Top plate of a serving robot's mast, on which both arms and the head stand. Origin at the mast's centre; x sideways, y rearward.

Below: four 19.05 mm square steel tubes at (±55, ±55), permanently joined to the plate. Above: a steel bar, 28.6 mm diameter and 190 mm long, lies crosswise at y = 5 and is also permanent. Four M6 bolts pass down through it at x = ±18 and ±40, reaching 6.4 mm below its underside; they must be held there. Four 12.7 mm posts with M5 threads stand at (±30, ±30) and carry torso and head. A cable grommet for a 30 mm hole in 6 mm sheet goes at (0, −46).

The loaded tray twists the bar with 42 N m about its own axis. During assembly a shell with a 204 mm round opening is lowered over everything. 120 a year.

The bolts decide the thickness. They end 6.4 mm below the bar, so a 6.35 mm plate tapped M6 uses all of that, with six turns of thread and no nuts. It is mild steel S235, laser-cut and welded to tubes and bar. The bolt holes are drilled and tapped after welding, in line with the bar.

The tray's moment loads the front and rear tubes with 42,000 / 110 = 382 N, or 23 N m at the bar. At the row of bolt holes, 120 mm of width remains, giving 23,000 / 806 = 28.5 MPa even without the bar's help.

The plate is 144 mm square. That leaves a 7.5 mm ledge outside the tubes for the weld. With 12 mm corner radii its corners reach 97 mm from the centre, so the shell passes with 5 mm to spare. The posts are screwed from below through 5.5 mm holes, and the grommet gets its 30 mm hole.

The model, in CadQuery:

```python
"""Shoulder plate."""

import cadquery as cq

SIDES = (1, -1)  # left, right
CLEAR = {3: 3.4, 4: 4.5, 5: 5.5, 6: 6.6, 8: 9}
THICK_PLATE = 6.35
NECK_SCREWS = 60
SHOULDER_Y = 5
SHOULDER_PLATE = 144
ARM_BOLTS = (18, 40)
GROMMET_HOLE = 30
NECK_WAY_Y = -46

ARM_BOLTS_AT = [(s * x, SHOULDER_Y) for s in SIDES for x in ARM_BOLTS]

plate = (
    cq.Workplane("XY")
    .box(SHOULDER_PLATE, SHOULDER_PLATE, THICK_PLATE, centered=(True, True, False))
    .edges("|Z")
    .fillet(12)
    .faces(">Z")
    .workplane(origin=(0, 0, 0))
    .pushPoints(ARM_BOLTS_AT)
    .hole(6)
    .rarray(NECK_SCREWS, NECK_SCREWS, 2, 2)
    .hole(CLEAR[5])
    .pushPoints([(0, NECK_WAY_Y)])
    .hole(GROMMET_HOLE)
)

result = plate
```
